This upright bar guides, stops and locks the tail of a saw's swinging arm. All distances run up from its lower hinge, an 18 mm journal 6.8 mm long that needs 0.4 mm of play on each side of the bar.

- The arm's tail carries an M12 stud, which moves from 320 mm (blade up) to 364 mm (blade down). The bar itself must stop it at 320.
- Washers 35 mm across clamp the bar at any height.
- An M10 screw, clamped to the bar at about 395 mm, limits the blade's depth and must be adjustable upward.

When the operator lets go, the stud strikes its lower stop with an estimated 2.8 kN toward the hinge. Keep within 25 mm of the centreline, and within 20 mm below the hinge. Spray and grit. 1,000 a year.

One slot does all three jobs. It is 12.5 mm wide, which suits both the M12 stud and the M10 screw. Its lower end stops the stud at 320 mm. Its upper end, centred at 412 mm, leaves the depth screw room to move up. The price is that a screw set too high lets the blade go too deep.

The blow presses on the bar like a strut, 320 mm long. At 36 x 6 mm it buckles at about 13 kN, against 2.8 kN. A 3 mm bar would buckle at 1.6 kN. The stud bears on the slot's end with 39 MPa. The 6 mm also leaves the 0.4 mm of play on each side of the journal.

The 36 mm width gives the 35 mm washers their full face. The hinge hole is 18.5 mm, and the heel ends 16 mm below it.

The bar is laser cut from S235 in one pass, with 10 mm corner radii, and zinc plated.

The model, in CadQuery:

```python
"""Lock bar, drawn lying flat: the hinge is at the origin and x runs up the bar.

PIVOT, TAIL and HINGE are places on the saw, where z is up.
"""

import math

import cadquery as cq

X = cq.Vector(1, 0, 0)
PIVOT = cq.Vector(-430, 0, 1120)
TAIL = PIVOT - X * 160
LIFT = 16
HINGE = cq.Vector(TAIL.x, 0, 756)
BAR_W = 36
BAR_T = 6
BAR_L = 438
BAR_SLOT = 12.5
BAR_HEEL = 16
HINGE_JOURNAL = 18

lift = math.radians(LIFT)
raised = PIVOT - cq.Vector(math.cos(lift), 0, math.sin(lift)) * (TAIL - PIVOT).Length
low, high = (raised - HINGE).Length + (BAR_SLOT - 12) / 2, BAR_L - 26

bar = (
    cq.Workplane("XY")
    .center((BAR_L - BAR_HEEL) / 2, 0)
    .rect(BAR_L + BAR_HEEL, BAR_W)
    .extrude(BAR_T)
    .edges("|Z")
    .fillet(10)
    .faces(">Z")
    .workplane(origin=(0, 0, 0))
    .hole(HINGE_JOURNAL + 0.5)
    .pushPoints([((low + high) / 2, 0)])
    .slot2D(high - low + BAR_SLOT, BAR_SLOT)
    .cutThruAll()
)

result = bar
```
